- Upper body and head, in profile, of a little man who bows as he seems to turn a crank.
- Datum: hip axis; forward and up are measured with him upright.
- The hip turns on a 4 mm sleeve in a fork 5.5 mm wide, whose floor is 10 mm below the axis.
- The shoulder is 38 mm above the hip and 5 mm behind it. A 4 mm sleeve is glued in there, and the arm swings on it alongside.
- He rocks from 1 to 38 degrees forward.
- A 3 mm crank pin passes through his plane. It circles at 11 mm radius round an axis 35 mm forward of the hip and 16.5 mm above it.
- The arm pulls and pushes with up to 5 N.
- He should be readable across a room. 200 a year.

A flat silhouette reads best from a distance and fits the fork, so I rout him from 5 mm ash board, which leaves 0.5 mm of play in the 5.5 mm gap before paint. He is about 80 mm tall, with cap, nose and chin cut boldly.

The crank pin limits his chest. With the front edge 14 mm ahead of the hip, the pin passes about 6 mm clear at its nearest. His seat ends 7 mm below the hip, and its corners clear the fork's floor as he rocks.

The hip hole is 4.3 mm, to turn freely on the sleeve. The shoulder hole is 4.1 mm, close enough to glue. Both keep about 5 mm of wood to the nearest edge, plenty for 5 N. All corners have a 1.2 mm radius, so a small cutter can follow the outline in one pass.

The part in FreeCAD (millimetres):

```python
"""Torso."""

import FreeCAD as App
import Part
from FreeCAD import Vector

SLEEVE_SEAT = 4.1
SLEEVE_HOLE = 4.3
TORSO_T, TORSO_R, SHOULDER = 5, 1.2, (5, 38)  # from the hip: toward his back, and up
TORSO_OUTLINE = (
    (-14, 3), (-5, -7), (6, -7), (13, 1), (12, 42), (3, 48),  # seat and back
    (5, 57), (5, 73), (-15, 73), (-16, 60), (-19, 55), (-16.5, 53.5),  # cap and nose
    (-17, 48), (-15, 45), (-11, 43), (-14, 39),  # chin and chest
)

points = [Vector(x, y, 0) for x, y in TORSO_OUTLINE]
outline = Part.makePolygon(points + points[:1])
torso = Part.Face(outline).extrude(Vector(0, 0, TORSO_T))
upright = [e for e in torso.Edges if e.BoundBox.ZLength > TORSO_T / 2]
torso = torso.makeFillet(TORSO_R, upright)

hip_hole = Part.makeCylinder(SLEEVE_HOLE / 2, TORSO_T + 2, Vector(0, 0, -1))
shoulder_hole = Part.makeCylinder(SLEEVE_SEAT / 2, TORSO_T + 2, Vector(*SHOULDER, -1))
torso = torso.cut(hip_hole).cut(shoulder_hole)

result = torso
Part.show(result)
```
